The domed cap of a simulator's display ends at each side in a short straight length, which this part covers.

- Section, seen from behind, with distances from the display's axis and heights from the hall floor: the outside must continue the dome, upright at 3,050 from 4,635 to 4,740, then a quarter circle of radius 1,000 up to 5,740, then flat inward to 1,980, where a 5 mm roof sheet meets it.
- Length: 272 mm, from the dome's last seam to the rear end plate.
- Support inside: half of a 60 mm wide curved strip at the front seam and a 10 mm rib at the rear, both below the outside by 5 mm and the bed of elastic polyurethane adhesive, which is 2 mm thick but drawn as 0.2 mm at the strip and 0.1 mm at the rib.
- It carries only its own weight while the cab shakes.
- Flame-retardant, paintable, indoors.
- 24 a year, the same part left and right.

This stretch curves one way only, so it needs no mould: a flat blank is routed and bent hot over a simple form. It must not be laser-cut: this plastic chars and gives off poisonous fumes. At 24 a year that is the cheapest tooling that still matches the dome's radius.

The sheet is flame-retardant ABS, 5 mm thick. That fills the depth between the outside and the 2 mm bed of adhesive on the supports, and meets the roof sheet flush. The developed outside is 105 + 1,571 + 70 = 1,746 mm, and the piece weighs about 2.8 kg.

It is bonded to the strip in front and the rib behind, which leaves about 230 mm of free sheet between them. The quarter circle stiffens that span. Having the same section along its whole length, the part fits either side when turned round. There are no holes, as the adhesive holds it.

CAD program (build123d, mm):

```python
"""Dome tail."""

import math
from collections import namedtuple
from build123d import *

Y = Vector(0, 1, 0)
DISPLAY_X = 400
DISPLAY_BACK = 128
DOME_R, DOME_CENTRE, DOME_FOOT, DOME_SKIN = 1000, (2050, 4740), 4635, 5
ROOF_CORNER = 1980
Run = namedtuple("Run", "start heading legs wall", defaults=[0])


def sin(degrees):
    return math.sin(math.radians(degrees))


def cos(degrees):
    return math.cos(math.radians(degrees))


def polar(radius, angle, z=0):
    return Vector(radius * cos(angle), radius * sin(angle), z)


def prism(face, width, mode=Mode.ADD, y=0):
    """A side view (x, z), drawn out along y."""
    extrude(Pos(0, y - width / 2, 0) * (Plane.XZ * face), width, dir=Y, mode=mode)


def stations(run, off=0):
    """Start, middle and end of each leg of a run, off to its left."""
    at, heading = Vector(run.start), run.heading
    for leg in run.legs:
        if isinstance(leg, tuple):
            radius = math.copysign(leg[0], leg[1])
            centre = at + polar(radius, heading + 90)
            yield leg, [centre + polar(off - radius, heading + 90 + leg[1] * f) for f in (0, 0.5, 1)]
            heading += leg[1]
            at = centre - polar(radius, heading + 90)
        else:
            yield leg, [at + polar(leg * f, heading) + polar(off, heading + 90) for f in (0, 0.5, 1)]
            at += polar(leg, heading)


def lines(run, off=0):
    return [Edge.make_three_point_arc(*p) if isinstance(leg, tuple) else Edge.make_line(p[0], p[2]) for leg, p in stations(run, off)]


def strip(run):
    near, far = lines(run), lines(run, run.wall)
    return Face(Wire([*near, Edge.make_line(near[-1] @ 1, far[-1] @ 1), *far[::-1], Edge.make_line(far[0] @ 0, near[0] @ 0)]))


def dome_run(foot, inner):
    return Run((DOME_CENTRE[0] + DOME_R, foot), 90, [DOME_CENTRE[1] - foot, (DOME_R, 90), DOME_CENTRE[0] - inner], DOME_SKIN)


DISPLAY_TAIL = DISPLAY_X - DISPLAY_BACK
DOME_TAIL = dome_run(DOME_FOOT, ROOF_CORNER)
run = DOME_TAIL
width = DISPLAY_TAIL

with BuildPart() as part:
    prism(strip(run), width)

result = part.part
```
